This beam carries a carrier vehicle's left drive unit and front caster, and tilts so that both stay on the floor. Datum: floor, midway between the drive wheels; x forward, y left, z up.

- Pivot: 20 mm pin at x 175, z 90, held in pedestals centred on y 154 and 274, each about 20 wide.
- Wheel reducer: axis x 0, z 75; face on y 228, 80 mm pilot pointing outward, four M8 threads on an 80 square. The tyre starts at y 268 and is 36 wide.
- Caster: 108 mm plate against z 88 at (270, 156), four 9 mm holes on a 90 circle.
- Coil spring, 33 outside, 4.5 wire, 480 N, pushing up at (252, 236), z 86.
- Buffers, 30 across, below (318, 94) and (-76, 240). A 13 mm sleeve rises through the latter to a stop washer at z 114.7.

A tray lies at z 120 over the front. Swing -2 to +1.5 degrees, where the buffers meet the beam; on a crest the front one yields until the tail meets the washer at 1.9. Wheel 1.4 kN, caster 2.6 kN; on a crest the wheel alone bears 3.6 kN, or 5.9 kN with the payload 225 to the left. Indoors; 1,500 a year.

The interfaces lie at many heights and on both sides of the beam, so I cast it in A356 in a gravity die, parted at the pivot's height, and mill only the seats. At this volume the die costs less than cutting each beam from a block. Sharp inside corners could tear in the die or crack under load, above all where the tail meets the web. I therefore round the tail's root, the bend in the web's lower edge, and the roots of web and caster arm at the pivot boss to 3 mm, but the foot of the spring's spigot only to 0.5, since the spring's bore leaves 0.7 there. The other inside corners get 3 mm too, by a note on the die's drawing; the model leaves them sharp.

A web at least 28 thick joins reducer and pivot. It is lowest just behind the pivot boss, about 36 high: 1.4 kN × 155 mm gives 36 MPa of bending there, and the tyre's middle, 46 outboard of the web, adds 10 MPa of shear. On a crest the stop washer relieves the bending but not the twist: 5.9 kN × 46 mm gives 43 MPa of shear. The casting therefore needs the T6 heat treatment, with which A356 yields near 95 MPa in shear. The reducer's seat is faced to 24, from y 228 to 252, which leaves room for screw heads before the tyre.

The pivot boss is 90 long and bored 23 for two lined bushes. They stand far apart because the caster pulls inboard of the beam and the wheel outboard. The caster's seat is faced to 110, with four M8 threads from below and ribs up to z 112, under the tray. A 22 mm spigot centres the spring. The tail ends in an eye with a 16 mm hole, so the sleeve has room while the beam swings.

The part in CadQuery (millimetres):

```python
"""Left rocker. Carries a drive unit behind its pivot and a caster ahead of it, so that the wheel takes three tenths of what the pivot bears; a spring lifts its nose."""

import math
import cadquery as cq

floor_z = 25
wheel_d = 150
axle_z = wheel_d / 2
front_caster = (270, 156)  # as far out as its sweep allows
caster_z = 88
caster_plate_r = 54
caster_screw_r = 45
pivot_x = 175
pivot_z = 90
pivot_from = 169
pivot_to = 259
rocker_in = 228
rocker_out = 252
rocker_under = 86
reducer_pilot, reducer_screw = 80, 40
buffers = [(-76, 240), (318, 94)]
buffer_d = 30
tail_hole = 16
tail_eye_r = 15
tail_top = 106
spring_at = (252, 236)
spring_wire = 4.5
spring_d = 33
spigot_h = 8
dome_z = 100
draft = 2
stock = 2
root_r, spigot_root_r = 3, 0.5  # inside corners of the casting; those that aren't drawn get root_r by a note on the die's drawing
sunk = 0.05  # the rounded roots dip so far into the walls that they join
clear = {3: 3.4, 4: 4.5, 5: 5.5, 6: 6.6, 8: 9}
UP = (0, 0, 1)
DOWN = (0, 0, -1)
LEFT = (0, 1, 0)
RIGHT = (0, -1, 0)


def slope(angle):
    return math.tan(math.radians(angle))


def polar(r, angle, about=(0, 0)):
    return about[0] + r * math.cos(math.radians(angle)), about[1] + r * math.sin(math.radians(angle))


def ring_of(r, count, first=0, about=(0, 0)):
    return [polar(r, first + 360 * k / count, about) for k in range(count)]


def corners(x, y, about=(0, 0)):
    return [(about[0] + i * x, about[1] + j * y) for i, j in ((1, 1), (-1, 1), (-1, -1), (1, -1))]


def hole(point, way, d, depth, lead=0):
    """A plain hole down from a point whose face looks the given way, with a lead-in chamfer if one is given."""
    start, down = cq.Vector(*point), cq.Vector(*way) * -1
    tool = cq.Workplane(obj=cq.Solid.makeCylinder(d / 2, depth, start, down))
    if lead:
        tool = tool.union(cq.Workplane(obj=cq.Solid.makeCone(d / 2 + lead, d / 2, lead, start, down)))
    return tool


def lobe(circles, grow=0, z=0):
    """The outline stretched round circles (x, y, r), which are given anticlockwise."""
    if len(circles) == 1:
        x, y, r = circles[0]
        return cq.Wire.makeCircle(r + grow, cq.Vector(x, y, z), cq.Vector(*UP))
    pairs = list(zip(circles, [*circles[1:], circles[0]]))
    normals = [math.degrees(math.atan2(b[1] - a[1], b[0] - a[0]) - math.acos((a[2] - b[2]) / math.dist(a[:2], b[:2]))) for a, b in pairs]
    edges = []
    for k, (a, b) in enumerate(pairs):
        start, span = normals[k - 1], (normals[k] - normals[k - 1]) % 360
        edges.append(cq.Edge.makeCircle(a[2] + grow, cq.Vector(a[0], a[1], z), cq.Vector(*UP), start, start + span))
        edges.append(cq.Edge.makeLine(cq.Vector(*polar(a[2] + grow, normals[k], a), z), cq.Vector(*polar(b[2] + grow, normals[k], b), z)))
    return cq.Wire.assembleEdges(edges)


def round_at(points, r):
    return [(*p, r) for p in points]


def drafted(circles, root, tip, angle=draft):
    """A rib, boss or pocket that has the size of its circles at its tip and widens toward its root."""
    return cq.Workplane(obj=cq.Solid.makeLoft([lobe(circles, abs(tip - root) * slope(angle), root), lobe(circles, 0, tip)], True))


def parted(circles, low, parting, high):
    """A wall that is drafted both ways from a die's parting."""
    grow = max(parting - low, high - parting) * slope(draft)
    return cq.Workplane(obj=cq.Solid.makeLoft([lobe(circles, 0, low), lobe(circles, grow, parting), lobe(circles, 0, high)], True))


def block(x0, x1, y0, y1, z0, z1):
    return cq.Workplane(origin=(min(x0, x1), min(y0, y1), min(z0, z1))).box(abs(x1 - x0), abs(y1 - y0), abs(z1 - z0), centered=False)


def pivot_round(r, y0, y1):
    """A cylinder about the pivot's axis."""
    return cq.Workplane("XZ", origin=(pivot_x, y0, pivot_z)).circle(r).extrude(y0 - y1)


def cove(point, r, z, way, radius):
    """A ring that rounds the corner between a level face and the round wall that rises from it, or hangs from it if way is -1."""
    ring = cq.Solid.makeTorus(r + radius, radius + sunk, cq.Vector(*point, z + way * radius), cq.Vector(*UP))
    return cq.Workplane(origin=(*point, z)).circle(r + radius).extrude(radius, both=True).cut(cq.Workplane(obj=ring))


caster_screws = ring_of(caster_screw_r, 4, 45, front_caster)
caster_seat_d = 2 * caster_plate_r + 2
spigot_r = spring_d / 2 - spring_wire - 1
rocker_mid, rocker_boss, rocker_face, rocker_top = (rocker_in + rocker_out) / 2, 20, 56, 130
reducer_screws = corners(reducer_screw, reducer_screw, (0, axle_z))
pivot_bush_d = 23
reducer_core = reducer_pilot / 2 - stock
rocker_rib, rocker_rib_z = [(pivot_x + 8, 214, 20), (front_caster[0] + 12, front_caster[1] - 16, 6)], 112
arm_top, boss_faces = dome_z, (2 * rocker_boss + 2, 33)  # the outer and the inner end of the boss are faced so wide


def rocker_casting():
    """The left rocker; it parts at the pivot's height."""
    near = cq.selectors.NearestToPointSelector
    web = [(-40, rocker_mid, 14), (pivot_x, rocker_mid, 14)]
    seat = round_at(caster_screws, 11)
    root = pivot_x + 31
    arms = [[seat[2], seat[3], seat[0], (root, 224, 12.4), (root, 182, 12)], [(pivot_x + 2, 182, 11.5), (root + 4, 182, 11.5), (root + 4, 240, 11.5), (pivot_x + 2, 240, 11.5)],
            [(root + 30, 200, 16), (*spring_at, spring_d / 2 + 3), (root + 6, 234, 14)], [(*polar(20, 270, front_caster), 18), (*buffers[1], buffer_d / 2 + 1), (*polar(20, 0, front_caster), 18)]]

    side = (
        cq.Workplane("XZ")
        .polyline([(-70, 20), (48, 20), (48, floor_z), (56, 50), (pivot_x - 10, pivot_z - 16), (pivot_x, pivot_z - 16), (pivot_x, pivot_z + 16), (pivot_x - 10, pivot_z + 16), (48, 131), (-70, 131)])
        .close()
        .extrude(-300)
        .union(pivot_round(rocker_boss - sunk, 0, 300))
        .edges(near((56, 150, 50)) + near((163, 150, 74)) + near((163, 150, 106)))  # the lower edge's bend, and the roots at the boss
        .fillet(root_r)
    )
    casting = parted(web, floor_z, pivot_z, rocker_top).intersect(side)

    ends = [(pivot_from - stock, 1), (pivot_to + stock, -1)]
    boss_ends = (
        cq.Workplane("YZ", origin=(pivot_x - 25, 0, 0))
        .polyline([(y + way * abs(z) * slope(draft), pivot_z + z) for y, way in ends for z in (25 * way, 0, -25 * way)])
        .close()
        .extrude(50)
    )
    casting = casting.union(pivot_round(rocker_boss, pivot_from - stock, pivot_to + stock).intersect(boss_ends))

    for circles in arms:
        casting = casting.union(parted(circles, rocker_under, pivot_z, arm_top))
    tail = [round_at([buffers[0], (-40, buffers[0][1])], 11.5), [(*buffers[0], tail_eye_r)]]
    for circles in tail:
        casting = casting.union(parted(circles, rocker_under, pivot_z, tail_top))

    # the tail's roots, above and below, on the web's round end
    for r, z, way in ((15.1, tail_top, 1), (16, rocker_under, -1)):
        tail_root = cove((-40, rocker_mid), r, z, way, root_r)
        casting = casting.union(tail_root.intersect(block(-70, -40, rocker_mid - 11.4, rocker_mid + 11.4, 80, 112)))

    # the caster arm's roots at the boss, just within the arm's sides
    arm_roots = (
        block(pivot_x, root, 171, 251, rocker_under + sunk, arm_top - sunk)
        .union(pivot_round(rocker_boss - sunk, 171, 251))
        .edges(near((194.5, 211, rocker_under)) + near((192, 211, arm_top)))
        .fillet(root_r)
    )
    casting = casting.union(arm_roots)

    for circles in (rocker_rib, [(*caster_screws[1], 7)]):
        casting = casting.union(drafted(circles, arm_top - 1, rocker_rib_z, 15))
    casting = casting.union(drafted([(*spring_at, spigot_r)], rocker_under, rocker_under - spigot_h))  # centres the spring
    casting = casting.union(cove(spring_at, spigot_r + spigot_h * slope(draft), rocker_under, -1, spigot_root_r))  # small enough for the spring to seat
    for core in rocker_cores():
        casting = casting.cut(cq.Workplane(obj=core))
    return casting


def rocker_cores():
    """The reducer's and the pivot's bores are cored by one slide."""
    return [cq.Solid.makeCone(reducer_core - 2, reducer_core, rocker_out - rocker_in + 20, cq.Vector(0, rocker_in - 10, axle_z), cq.Vector(*LEFT)),
            cq.Solid.makeCone(pivot_bush_d / 2 - stock - 2, pivot_bush_d / 2 - stock, pivot_to - pivot_from + 10, cq.Vector(pivot_x, pivot_from - 5, pivot_z), cq.Vector(*LEFT))]


part = rocker_casting()
for y, way in ((rocker_in, -1), (rocker_out, 1)):
    part = part.cut(block(-rocker_face, rocker_face, y, y + way * 10, 0, 140))
part = part.cut(hole((0, rocker_out, axle_z), LEFT, reducer_pilot, rocker_out - rocker_in))
part = part.cut(hole((0, rocker_in, axle_z), RIGHT, reducer_pilot, 1, 0.5))
for x, z in reducer_screws:
    part = part.cut(hole((x, rocker_out, z), LEFT, clear[8], rocker_out - rocker_in))
part = part.cut(hole((pivot_x, pivot_to + stock, pivot_z), LEFT, boss_faces[0], stock))
part = part.cut(hole((pivot_x, pivot_from - stock, pivot_z), RIGHT, boss_faces[1], stock))
for y, way in ((pivot_to, LEFT), (pivot_from, RIGHT)):
    part = part.cut(hole((pivot_x, y, pivot_z), way, pivot_bush_d, pivot_to - pivot_from, 0.5))
part = part.cut(hole((*front_caster, caster_z), UP, caster_seat_d, stock + 1))
for screw in caster_screws:
    part = part.cut(hole((*screw, caster_z), DOWN, 8, rocker_rib_z - caster_z))
part = part.cut(hole((*buffers[0], rocker_under), DOWN, tail_hole, tail_top - rocker_under, 0.5))

result = part
```
